Under the nose of a toy quadcopter, a small cover must close the hinge of the battery door and stop the door when it is swung open by 180°. Taking z from the floor, y from the rotors' centre and the nose at y −55, it fits against the hull's flat underside at z 25.4, where two 3.9 mm bosses at (±3.4, −36.4) reach down to z 24.6 for 1.7 mm screws; the door's 2.6 mm pins lie at y −23.5, z 19.5, from x 6.8 to 9.8 on each side of a knuckle 13.6 mm wide and 3.6 mm thick, and keepers on the hull hold them down from above. The closed door's outer face lies at z 19, and its plate is no wider than the knuckle until 4.7 mm behind the pins' axis. Two canopy screws with 3.2 mm heads at (±9.6, −36.4) must stay within reach from below, a 1 m drop puts about 14 N on the pins together, and 100,000 are needed a year.

The hinge is easiest to assemble if one half of its bearing is removable, so this tray supplies the lower half. Two troughs, open at the top, take the pins with 0.12 mm of play below and beside them. The hull's keepers close them once the tray is screwed on. A notch between the troughs frees the knuckle.

It is moulded in ABS with a 1.1 mm floor and sides of about 1.2 mm. Since the troughs open upward, it draws straight out without a slide. They stand about 3 mm below the tray's flat underside, which lies at z 20 and catches the open door.

Two sunk wells hide the screw heads, and a cup at the top of each locates the tray on the hull's bosses. Two plain 4.1 mm holes let a driver reach the canopy's front screws with the tray in place. The front has a shallow recess, 1.5 mm deep.

CAD program (CadQuery, mm):

```python
"""Chin. The orange tray under the nose. Its rear end carries the door's pins, and its underside stops the open door."""

import math
import cadquery as cq

WALL, CHIN_WALL = 1, 1.1
DRAFT = 0.8  # of bosses, ribs and cored holes
CLEAR_D = 2
WELL_D = 3.7
CUP_D, CUP_DEPTH, WELL_FLOOR = 4, 0.8, 1.2  # each boss stands in a cup, which locates it
NOSE = -55.2
CANOPY_SCREWS = [(9.6, -36.4), (-9.6, -36.4), (11, 32), (-11, 32)]
FLOOR = 25.4
BELLY = 20
CHIN_LIP, CHIN_KNEE, CHIN_END = 21.6, -40, -19.6
CHIN_AT_TOP = [(12.7, NOSE), (15.4, CHIN_KNEE), (15.8, CHIN_END + 4)]
CHIN_AT_BOTTOM = [(12.4, NOSE + 0.2), (13.8, CHIN_KNEE), (14.4, CHIN_END + 4)]
CHIN_RECESS_HALF, CHIN_RECESS_Z, CHIN_RECESS_DEPTH = 9.5, 22.8, 1.5  # the recess in the front, open at the top
CHIN_SCREWS = [(3.4, -36.4), (-3.4, -36.4)]
BAY_FRONT = -17.8
BAY_MOUTH = BELLY + WALL
HINGE_Y, HINGE_PIN_D, HINGE_PLAY, KNUCKLE_D, KNUCKLE_HALF, PIN_L = -23.5, 2.6, 0.12, 3.6, 6.8, 3
DOOR_T = 2
DOOR_Z = BAY_MOUTH - DOOR_T
HINGE_Z = (DOOR_Z + BELLY) / 2  # so that the open door lies flat on the chin
TAPER = math.tan(math.radians(DRAFT))


def mirrored(half):
    """A whole outline from its half at +x."""
    return [*half, *((-x, y) for x, y in reversed(half))]


def shrunk(points, by):
    """An anticlockwise outline moved inward."""
    corners = [cq.Vector(*p) for p in points]
    out = []
    for before, here, after in zip(corners[-1:] + corners, corners, corners[1:] + corners[:1]):
        first, second = (cq.Vector(0, 0, 1).cross(v).normalized() for v in (here - before, after - here))
        moved = here + (first + second) * (by / (1 + first.dot(second)))
        out.append((moved.x, moved.y))
    return out


def rounded(points, radius, z):
    """A closed outline at the height z with every corner rounded."""
    corners = [cq.Vector(x, y, z) for x, y in points]
    arcs = []
    for before, here, after in zip(corners[-1:] + corners, corners, corners[1:] + corners[:1]):
        back, on = (before - here).normalized(), (after - here).normalized()
        reach = radius / math.tan(back.getAngle(on) / 2)
        arcs.append((here + back * reach, back * -1, here + on * reach))
    edges = []
    for arc, following in zip(arcs, arcs[1:] + arcs[:1]):
        edges += [cq.Edge.makeTangentArc(*arc), cq.Edge.makeLine(arc[2], following[0])]
    return cq.Wire.assembleEdges(edges)


def turned(profile, at):
    """A profile (radius, z) revolved about an upright axis."""
    return cq.Workplane("XZ", origin=(*at, 0)).polyline(profile).close().revolve(360, (0, 0), (0, 1))


def post(at, d, tip, root):
    """A boss or core pin of diameter d at the height tip, which widens toward the height root."""
    return turned([(0, tip), (d / 2, tip), (d / 2 + TAPER * abs(root - tip), root), (0, root)], at)


def well_boss(at, outside, top):
    return post(at, CUP_D + 1.8, top, outside + WALL / 2)


def well(at, outside, top):
    """A sunk seat for a screw's head, and above it the cup for the boss that the screw goes into."""
    seat, cup = top - CUP_DEPTH - WELL_FLOOR, top - CUP_DEPTH
    return turned([(0, outside - 1), (WELL_D / 2 + TAPER * (seat - outside + 1), outside - 1), (WELL_D / 2, seat), (CLEAR_D / 2, seat), (CLEAR_D / 2, cup),
                   (CUP_D / 2 - 0.05, cup), (CUP_D / 2 + 0.1, top), (0, top)], at)


def cradles(grow=0.0):
    """The trough in the chin that takes the pins of the door; grown, the wall round it."""
    r, top = HINGE_PIN_D / 2 + HINGE_PLAY + grow, HINGE_Z + HINGE_PIN_D + 0.4
    return (
        cq.Workplane("YZ")
        .moveTo(HINGE_Y - r, top)
        .lineTo(HINGE_Y - r, HINGE_Z)
        .threePointArc((HINGE_Y, HINGE_Z - r), (HINGE_Y + r, HINGE_Z))
        .lineTo(HINGE_Y + r, top)
        .close()
        .extrude(KNUCKLE_HALF + PIN_L + 0.3 + grow, both=True)
    )


def chin_recess(grow=0.0):
    tip = CHIN_RECESS_Z - grow
    height = FLOOR + 1 - tip
    width, depth = 2 * (CHIN_RECESS_HALF + grow), 2 + CHIN_RECESS_DEPTH + grow
    more = 2 * TAPER * height
    return (
        cq.Workplane("XY", origin=(0, NOSE - 2 + depth / 2, tip))
        .rect(width, depth)
        .workplane(offset=height)
        .rect(width + more, depth + more)
        .loft(ruled=True)
    )


def chin_body(inset=0.0):
    """A shallow block under the nose, with its underside rising to the lip."""
    outlines = [rounded(shrunk(mirrored(half), 1.15 * inset), 2.5 - inset, z) for half, z in ((CHIN_AT_BOTTOM, BELLY), (CHIN_AT_TOP, FLOOR))]
    slope = cq.Plane(origin=(0, CHIN_KNEE, BELLY), xDir=(1, 0, 0), normal=(0, CHIN_LIP - BELLY, CHIN_KNEE - NOSE))
    body = (
        cq.Workplane(obj=cq.Solid.makeLoft(outlines, True))
        .intersect(cq.Workplane(slope).workplane(offset=inset).rect(60, 100).extrude(20))
        .cut(chin_recess(inset))
    )
    if inset:
        body = body.intersect(cq.Workplane("XY", origin=(0, CHIN_KNEE, BELLY + inset)).rect(60, 100).extrude(20))
    return body


# a tray, open at the rear
chin = chin_body().cut(chin_body(CHIN_WALL))
chin = chin.cut(cq.Workplane("XZ", origin=(0, CHIN_END, 0)).rect(60, 80).extrude(-10))

for at in CHIN_SCREWS:
    chin = chin.union(well_boss(at, BELLY, FLOOR))
for at in CHIN_SCREWS:
    chin = chin.cut(well(at, BELLY, FLOOR))

# holes under the canopy's front screws
for at in CANOPY_SCREWS:
    if at[1] < BAY_FRONT:
        chin = chin.cut(post(at, WELL_D + 0.4, BELLY + 2, BELLY - 1))

# cradles for the door's pins and a notch for its knuckle
notch_front = HINGE_Y - KNUCKLE_D / 2 - 0.8
notch = (
    cq.Workplane("XY", origin=(0, notch_front, BELLY - 4))
    .box(2 * (KNUCKLE_HALF + 0.25), -notch_front, FLOOR - BELLY + 4, centered=(True, False, False))
)
chin = chin.union(cradles(CHIN_WALL)).cut(cradles()).cut(notch)

result = chin
```
